A drone's rear cowl must come off for work on the tank, and this part gives its screws something to hold. It is fixed to the back of a plywood frame whose rear face is at y -185 (x from the centre line, z from the floor, y forward).

The cowl takes six M4 screws at y -196, square to the line of flight and, seen from behind, to its skin, at about (±130, 444), (±130, 356) and (±103, 299). Their seats inside the cowl lie 3.9 below its outer surface. The screws reach 7 beyond those seats.

Keep clear of the tank (184 wide, z 310 to 443, corners of 36), cables at x ±109 between z 375 and 425, leg rails 10 thick at x ±66 below z 304, and 9 mm washers at (±80, 450) and (±104, 450). The wing is above z 474.

The engine hangs on the cowl: 60 N at 3 g, 210 behind the screws.

60 N at 210 is 12.6 N m. Shared over six screws at these heights, the top pair takes most, about 46 N each along the pod. That is light work for inserts in nylon, so the part can be a thin flange with six lugs.

I print it in PA12 from powder, because the lugs each point their own way round the pod and would need six set-ups to mill.

The flange is 2.5 thick and bonded flat to the frame. It is a horseshoe: the tank's window opens downwards between x ±73 so that the rails pass, and it stops at z 468 under the wing. Holes of 11 clear the washers.

Each lug is 14 wide and 11 deep, with its face 4.7 below the cowl's outer surface, which gives 0.8 of play a side. Powder printing holds about 0.3%: over the 251 across the side lugs, ring and cowl may each be 0.75 out, which can take 0.75 a side from the play. Faces 4 below the surface would have only 0.1, and leave the cowl up to 0.65 a side too tight to go on. The flange's edge is drawn in by the same 0.7. So every cowl slides on unfiled, with 0.05 to 1.55 a side to spare, and the screws draw its skin down on to the lugs, which centres it. Even at 1.55 they start over 5 deep in the inserts. The price is a step of about 0.8 at the screws, where the cowl then stands inside the skin ahead of it; it faces aft and does no harm. The insert holes are 5 wide and run through the lug, which leaves 3 beyond an 8 mm insert.

CAD program (build123d, mm):

```python
"""Cowl ring. Bonded behind the rear frame. Its six lugs centre the cowl and take its screws."""

import math
from bisect import bisect
from build123d import *

WING_Z = 480  # chord plane
POD_Z = 400  # widest line, where belly and hatch meet
SIDES = (-1, 1)  # left, right
BOND = 0.1  # epoxy line
FIT = 0.2  # more room between the flange's edge and the cowl
THICK_PLY = 6
CLEAR = {3: 3.4, 4: 4.5, 5: 5.5, 6: 6.6}  # ISO 273, medium
INSERT_D = 5
ROOT_RIB_X = 92
POD_BOLT_Y = (45, -171)
POD_SLEEVE_Z = (-22, 10)
POD_WALL = 1.6
POD_DRAFT = 3  # both halves lean in from the widest line
REAR_Y = -313
COWL_Y = -185
CONE_Y = 740
NOSE_Y = 802
POD_ROWS = [(REAR_Y, 114, 307, 481, 3.2, 3.3), (-250, 125, 291, 492, 4.3, 3.4), (COWL_Y, 134, 277, 496, 5, 3.5), (-60, 143, 260, 502, 3.5, 3.6), (95, 146, 254, 511, 2.5, 3.6),
            (220, 146, 254, 529, 2.5, 3.6), (400, 142, 257, 550, 2.6, 3.6), (540, 127, 267, 540, 2.5, 3.5), (660, 101, 288, 502, 2.3, 3.3), (CONE_Y, 68, 323, 463, 2.2, 2.7),
            (783, 37, 358, 434, 2, 2.1), (NOSE_Y, 9, 391, 409, 2, 2)]
COWL_SCREW_Y = -196
COWL_SCREW_ANGLES = (25, -20, -46)
COWL_BOSS = 4
COWL_LUG = (14, 11)
COWL_RING = 2.5
COWL_PLAY = 0.7  # lets the largest printed ring into the smallest cowl; the screws take it up
BLOCK_W = 16
BLOCK_HOLES = 24
KEEL_X = (35, 66)
KEEL_T = 10
TANK_W, TANK_H, TANK_Y, TANK_Z, TANK_R, TANK_PLAY = 184, 133, (-292, -64), 310, 36, 1.5
PACK_PAD = 2
TANK_FRAME_Y = TANK_Y[1] + PACK_PAD
SIDE_WAY_X = 109
ANTENNA_Y = TANK_FRAME_Y + THICK_PLY + BLOCK_W / 2
ANTENNA_Z = 266
CUT = Mode.SUBTRACT
X, Y, Z = Vector(1, 0, 0), Vector(0, 1, 0), Vector(0, 0, 1)


def brick(xs, ys, zs):
    return Solid.make_box(*(abs(b - a) for a, b in (xs, ys, zs)), Plane((min(xs), min(ys), min(zs))))


def peg(d, start, way, length):
    return Solid.make_cylinder(d / 2, length, Plane(Vector(start), z_dir=Vector(way)))


def sin(a):
    return math.sin(math.radians(a))


def cos(a):
    return math.cos(math.radians(a))


def steps(a, b, count):
    return [a + (b - a) * k / count for k in range(count + 1)]


def arcs(points):
    """An odd number of points as a chain of arcs."""
    return [Edge.make_three_point_arc(*points[k:k + 3]) for k in range(0, len(points) - 2, 2)]


def blend(rows, at):
    """The row at any station, on curves that pass through the given rows and never overshoot them."""
    k = min(max(bisect([r[0] for r in rows], at) - 1, 0), len(rows) - 2)
    rate = lambda j, i: (rows[j + 1][i] - rows[j][i]) / (rows[j + 1][0] - rows[j][0])

    def slope(j, i):
        p, q = rate(max(j - 1, 0), i), rate(min(j, len(rows) - 2), i)
        return 2 * p * q / (p + q) if p * q > 0 else 0

    h = rows[k + 1][0] - rows[k][0]
    t = (at - rows[k][0]) / h
    return [(1 + 2 * t) * (1 - t) ** 2 * rows[k][i] + t * (1 - t) ** 2 * h * slope(k, i) + t * t * (3 - 2 * t) * rows[k + 1][i] + t * t * (t - 1) * h * slope(k + 1, i)
            for i in range(1, len(rows[0]))]


def hull_point(rows, mid, y, angle, inset=0.0, draft=POD_DRAFT):
    """The point at that angle round the section, so far inside the surface."""
    def at(y, angle):
        half, bottom, top, above, below = blend(rows, y)
        n, high = (above, top - mid) if sin(angle) >= 0 else (below, mid - bottom)
        r = (abs(cos(angle)) ** n + abs(sin(angle)) ** n) ** (-1 / n)
        z = high * r * sin(angle)
        return Vector((half - abs(z) * sin(draft)) * r * cos(angle), y, mid + z)

    point = at(y, angle)
    if not inset:
        return point
    normal = (at(y + 0.5, angle) - at(y - 0.5, angle)).cross(at(y, angle + 0.01) - at(y, angle - 0.01)).normalized()
    across = Vector(normal.X, 0, normal.Z)
    return point - across * (inset / across.dot(across))


def pod_point(y, angle, inset=0.0):
    return hull_point(POD_ROWS, POD_Z, y, angle, inset)


def flip(v, side):
    v = Vector(v)
    return Vector(side * v.X, v.Y, v.Z)


def way_in(frame, v, side=1):
    return flip(frame.from_local_coords(Vector(v)) - frame.origin, side)


def point_in(frame, p, side=1):
    return flip(frame.from_local_coords(Vector(p)), side)


def spot(p, z=Z, x=None, side=1, frame=Plane.XY):
    """A place at p with its z (and x) along these ways; all given in a frame, and mirrored for side -1."""
    x = x if x is not None else (X if abs(Vector(z).X) < 0.9 else Y)
    return Location(Plane(point_in(frame, p, side), x_dir=way_in(frame, x, side), z_dir=way_in(frame, z, side)))


def rounded(xs, ys, radius):
    """A flat face between two x and two y, with round corners."""
    face = Face(Wire.make_polygon([(xs[0], ys[0]), (xs[1], ys[0]), (xs[1], ys[1]), (xs[0], ys[1])] if (xs[1] - xs[0]) * (ys[1] - ys[0]) > 0 else [(xs[0], ys[0]), (xs[0], ys[1]), (xs[1], ys[1]), (xs[1], ys[0])]))
    return face.fillet_2d(radius, face.vertices()) if radius else face


def disc(d, at):
    return Face(Wire.make_circle(d / 2, Plane((*at, 0))))


def about(centre, size):
    return centre - size / 2, centre + size / 2


WING_BLOCK_Z = WING_Z + POD_SLEEVE_Z[0] - BLOCK_W / 2
COWL_SCREWS = [Plane(pod_point(COWL_SCREW_Y, a), x_dir=Y, z_dir=Y.cross(pod_point(COWL_SCREW_Y, a + 1) - pod_point(COWL_SCREW_Y, a - 1))) for a in COWL_SCREW_ANGLES]
NUT_BLOCKS = [(s * ROOT_RIB_X, y, WING_BLOCK_Z, way) for y, way in zip(POD_BOLT_Y, (1, -1)) for s in SIDES] + [(0, ANTENNA_Y, ANTENNA_Z + BLOCK_W / 2, -1)]


def frame_outline(y, low=None, high=None, more=0.0):
    def point(angle):
        pair = [pod_point(y + dy, angle, POD_WALL + BOND + more) for dy in (0, THICK_PLY)]
        return min((p.X for p in pair), key=abs), POD_Z + min((p.Z - POD_Z for p in pair), key=abs)

    face = Face(Wire(arcs([point(a) for a in steps(0, 360, 64)[:-1]] + [point(0)])))
    return face & rounded((-200, 200), (low or 200, high or 600), 0)


def block_holes(y, d=CLEAR[4]):
    """Bolt holes for the nut blocks on the frame whose rear face is at y."""
    return [disc(d, (x + s * BLOCK_HOLES / 2, z)) for x, at, z, way in NUT_BLOCKS for s in SIDES if abs(at + way * (BLOCK_W + THICK_PLY) / 2 - y - THICK_PLY / 2) < 0.1]


def tank_window():
    return rounded(about(0, TANK_W + 2 * TANK_PLAY), (TANK_Z, TANK_Z + TANK_H + 2 * TANK_PLAY), TANK_R)


def side_ways():
    return [rounded(about(s * SIDE_WAY_X, 14), about(POD_Z, 50), 6) for s in SIDES]


at = lambda x, y, z: Location((x, y, z))

wide, high = COWL_LUG
ways = [tank_window(), *side_ways(), rounded(about(0, 2 * KEEL_X[1] + KEEL_T + 4), (200, TANK_Z + TANK_R), 0), *block_holes(COWL_Y, 11)]
with BuildPart() as ring:
    extrude(Plane.XZ.offset(BOND - COWL_Y) * frame_outline(COWL_Y - THICK_PLY, high=WING_Z - 12, more=FIT + COWL_PLAY).cut(*ways).face(), COWL_RING, dir=-Y)
    for seat in COWL_SCREWS:
        for s in SIDES:
            place = spot((0, 0, -COWL_BOSS - COWL_PLAY), Z, X, s, seat)
            add(place * brick((-wide / 2, COWL_Y - BOND - COWL_SCREW_Y), about(0, wide), (-high, 0)))
            add(place * peg(INSERT_D, (0, 0, 0), -Z, high), mode=CUT)

result = ring.part
```
